- Oil that has passed through a pump's ball bearing must be caught before it reaches the motor, and handed to porous rods that take it back to the reservoir.
- Datum: the floor of the motor chamber, and the shaft axis.
  - chamber 40 mm across; the motor begins 17 mm above the floor
  - oil arrives through a 16 mm hole in the middle of the floor
  - shaft 12 mm across, turning at 60,000 rpm
  - eight rods, 2.5 mm across, evenly spaced on a 32 mm circle, run lengthwise through the chamber and into the floor
- A bay in the chamber's wall reaches 24.5 mm from the axis. The motor leads pass there and need it open.
- The part cannot be reached once the motor is bonded in.
- About 1 mbar, oil, bake-out at 80 °C.
- 600 a year.

Felt soaks up oil from any side and passes it on by touch, so one flat washer does both jobs. It is die-cut from 3 mm sheet and lies on the chamber's floor.

- The 14 mm bore is smaller than the 16 mm hole below, so felt overhangs the hole's edge by 1 mm and meets the oil that creeps out along its wall. The shaft still has 1 mm of air all round.
- Eight 2.5 mm holes match the rods exactly. Felt and rod touch all round, which the oil needs to cross from one to the other.
- The outside is 40.6 mm in a 40 mm chamber. That squeeze holds the washer without glue or screws, which matters because nobody can reach it later.
- It stays round at the bay, so about 4 mm remain open there for the leads.

The holes are evenly spaced, so it fits either side up and in any of eight positions.

The part in CadQuery (millimetres):

```python
"""Catch felt."""

from math import cos, radians, sin
import cadquery as cq


def polar(r, angle):
    return r * cos(radians(angle)), r * sin(radians(angle))


def circle_of(r, count, start=0):
    return [polar(r, start + k * 360 / count) for k in range(count)]


FELT_T = 3
RODS = circle_of(16, 8, 22.5)
ROD_D = 2.5
MOTOR_ROOM_D = 40
CATCH_D, CATCH_BORE = MOTOR_ROOM_D + 0.6, 14  # felt that takes up the oil behind the bearing and passes it to the rods


felt = (
    cq.Workplane("XY")
    .circle(CATCH_D / 2)
    .circle(CATCH_BORE / 2)
    .pushPoints(RODS)
    .circle(ROD_D / 2)
    .extrude(FELT_T)
)

result = felt
```
